This part meters the paint in a suction spray gun and holds the air baffle in place. Take the baffle's front face as zero, forward positive, in mm.

Behind: the baffle has a 12.1 bore, with an air recess 17 wide and 2.5 deep in its front. It lies on a foam gasket, 2 thick, which is squeezed to 1.25 against the head. The head's M12 x 1 thread starts at -8, and a 90 degree metal seat, 9.8 wide, lies at -18; it must keep paint off the thread. Ahead: the air cap centres on a cone of 20 degrees a side, 17.8 across at 3. Its face is at 18.6, with a 3.5 hole round the nozzle's tip. Centre air for 5.4 mm2 of cap openings has to pass from the recess to the cap.

The orifice is 1.8. A 3 mm needle with a 60 degree shoulder shuts it at 14.5. Users remove the nozzle for cleaning with one spanner. Paint, thinner, 4 bar of air; 20,000 a year.

Paint, thinner and a needle that shuts on it all day call for stainless steel; 303 turns well. Tail cone, thread and needle seat are cut in one chucking, so that the needle meets its seat squarely.

The tail is a 90 degree cone that lands in the head and takes the tightening torque, while the 19 mm flange presses on the baffle. Six 1.6 mm holes through the flange pass the centre air: 12 mm2, over twice the cap's 5.4. They sit at radius 6.5, inside the baffle's recess, and open opposite the flats of the 11 mm hexagon, which they just clear.

The 6.1 mm bore narrows through a 60 degree cone to the 1.8 mm orifice. The tip is 2.6 mm across, which leaves a 0.45 mm air gap in the cap's hole. It ends at 19, 0.4 mm proud of the cap, where the air jet pulls hardest on the paint.

CAD program (CadQuery, mm):

```python
"""Nozzle."""

from math import cos, radians, tan
import cadquery as cq

M12, M12_ROOT = 12, 10.6
POINTS = {"drill": 118, "cone": 60}  # the angle that each tool leaves

HEAD_FACE = 10
NOZZLE_SEAT = 18
TAIL_SEAT_DEPTH = 10
TAIL_SEAT_D = 9.8
ORIFICE, CONE_ANGLE, CONE_D, CONE_Z, CONE_END, SEAT_Z, TIP_Z, TIP_D = 1.8, 20, 17.8, 3, 5.5, 14.5, 19, 2.6
NOZZLE_D, NOZZLE_FLATS, NOZZLE_HEX_END, JETS, JET_R, JET_D = 19, 11, 10.5, 6, 6.5, 1.6
TAPER = tan(radians(POINTS["cone"] / 2))  # a side, of the needle's shoulder and of its seat


def cone_d(z):
    """The seat of the air cap, z ahead of the nozzle's shoulder."""
    return CONE_D - 2 * (z - CONE_Z) * tan(radians(CONE_ANGLE))


NOZZLE_TAIL = [(d, HEAD_FACE - TAIL_SEAT_DEPTH - NOZZLE_SEAT + (d - TAIL_SEAT_D) / 2) for d in (7, 10.6)]  # seats in the head and takes the torque
NOZZLE_BACK, NOZZLE_CORNERS = NOZZLE_TAIL[0][1], 12.6
NOZZLE = [
    *NOZZLE_TAIL,
    # outside thread, with a chamfer at its tip and a relief at its shoulder
    (M12_ROOT, -15.5), (M12, -15.5 + (M12 - M12_ROOT) / 2), (M12, -2.5), (M12_ROOT, -2.5), (M12_ROOT, 0),
    (NOZZLE_D, 0), (NOZZLE_D, CONE_Z), (CONE_D, CONE_Z), (cone_d(CONE_END), CONE_END),
    (NOZZLE_CORNERS, CONE_END), (NOZZLE_CORNERS, NOZZLE_HEX_END - 0.5), (NOZZLE_FLATS - 0.4, NOZZLE_HEX_END),
    (9, NOZZLE_HEX_END), (TIP_D, 17.2), (TIP_D, TIP_Z),
]
BORE_D, BORE_END, SEAT_D = 6.1, 10, 6
BORE = [
    (BORE_D, NOZZLE_BACK), (BORE_D, BORE_END),
    (SEAT_D, BORE_END + (BORE_D - SEAT_D) / 2 / tan(radians(POINTS["drill"] / 2))),  # what is left of the drill's point
    (SEAT_D, SEAT_Z - (SEAT_D - ORIFICE) / 2 / TAPER), (ORIFICE, SEAT_Z), (ORIFICE, TIP_Z),
]


def revolved(corners):
    """The solid within corners (d, z), about Z."""
    path = [(0, corners[0][1]), *[(d / 2, z) for d, z in corners], (0, corners[-1][1])]
    return cq.Workplane("XZ").polyline(path).close().revolve(360, (0, 0, 0), (0, 1, 0))


around_hex = (
    cq.Workplane("XY", origin=(0, 0, CONE_END))
    .circle(NOZZLE_D / 2)
    .polygon(6, NOZZLE_FLATS / cos(radians(30)))
    .extrude(NOZZLE_HEX_END - CONE_END)
)
jets = cq.Workplane("XY").polarArray(JET_R, 30, 360, JETS).circle(JET_D / 2).extrude(CONE_END)

nozzle = revolved(NOZZLE).cut(revolved(BORE)).cut(around_hex).cut(jets)

result = nozzle
```
